Between a removable 73 x 49 mm tube block and a 40 x 40 mm Peltier module lies this part, which spreads the heat and forms the watertight floor of the block's pocket at 0 to 105 °C. Taking the centre of its upper face as origin (z up, mm), a sponge seal presses on the rim between 75.8 x 51.8 and 82 x 58; the module bears centrally from below; two M4 screws come up at (±25, 0), pull 770 N each and end at z −5.25; and a heat sink's base lies at z −13.3. A 3 mm sensor, potted in, must stand up into the block at (−31, −8.5), and a thermal switch of 20 x 7.7 x 3.7 with leads to the front goes in from below at x 33.5; 3,000 a year are wanted.

The part must conduct well, stay flat under the clamp and hold water. It is 6061-T6, 82 x 58 x 6 mm, milled on both faces.

The clamp bends it over the module. With even pressure the moment at the centre is 770 x (25 − 10) = 11,550 N·mm, and 58 x 6² / 6 = 348 mm³, so the stress is 33 MPa. It bows about 0.03 mm across the module; at half the thickness it would bow eight times as much, and the module needs a flat seat.

Screw holes through the floor would leak. Two stubs, 8 mm across and 5 mm long, stand on the underside and take blind threads 7 mm deep, with 2.9 mm of metal left over the drilled holes. The only hole right through is the sensor's, 3.1 mm, which its potting closes. A slot 3.8 mm deep, open at the front edge, seats the thermal switch.

The model, in build123d:

```python
"""Spreader. Here z = 0 is the plate's underside, from which the stubs hang; its upper face, the brief's origin, is at z = 6."""

from build123d import *

PITCH_Y = 17
SPREADER_W, SPREADER_D, SPREADER_T, SPREADER_R = 82, 58, 6, 5
CLAMP_X = 25
STUB_D, STUB_H, TAP_DEPTH, DRILL_DEPTH = 8, 5, 7, 8.1  # blind M4 holes in two stubs leave the pocket's floor whole
CUTOUT_X, CUTOUT_W, CUTOUT_L, CUTOUT_T = 33.5, 8, 20, 3.8
SENSOR_HOLE = 3.1
PROBE_HOLES = [(side * 31, side * PITCH_Y / 2) for side in (-1, 1)]
DOWN = (Align.CENTER, Align.CENTER, Align.MAX)
FLIP = Rot(0, 180, 0)

with BuildPart() as spreader:
    with BuildSketch():
        RectangleRounded(SPREADER_W, SPREADER_D, SPREADER_R)
    extrude(amount=SPREADER_T)
    with Locations(Pos(0, 0, -STUB_H) * FLIP), GridLocations(2 * CLAMP_X, 0, 2, 1):
        Cylinder(STUB_D / 2, STUB_H, align=DOWN)
        Hole(2, TAP_DEPTH)
        Hole(1.65, DRILL_DEPTH)
    with BuildSketch():  # seat of the thermal switch
        with Locations((CUTOUT_X, -SPREADER_D / 2)):
            SlotCenterToCenter(2 * CUTOUT_L + 2, CUTOUT_W, rotation=90)
    extrude(amount=CUTOUT_T, mode=Mode.SUBTRACT)
    with Locations(PROBE_HOLES[0]):
        Hole(SENSOR_HOLE / 2)

result = spreader.part
```
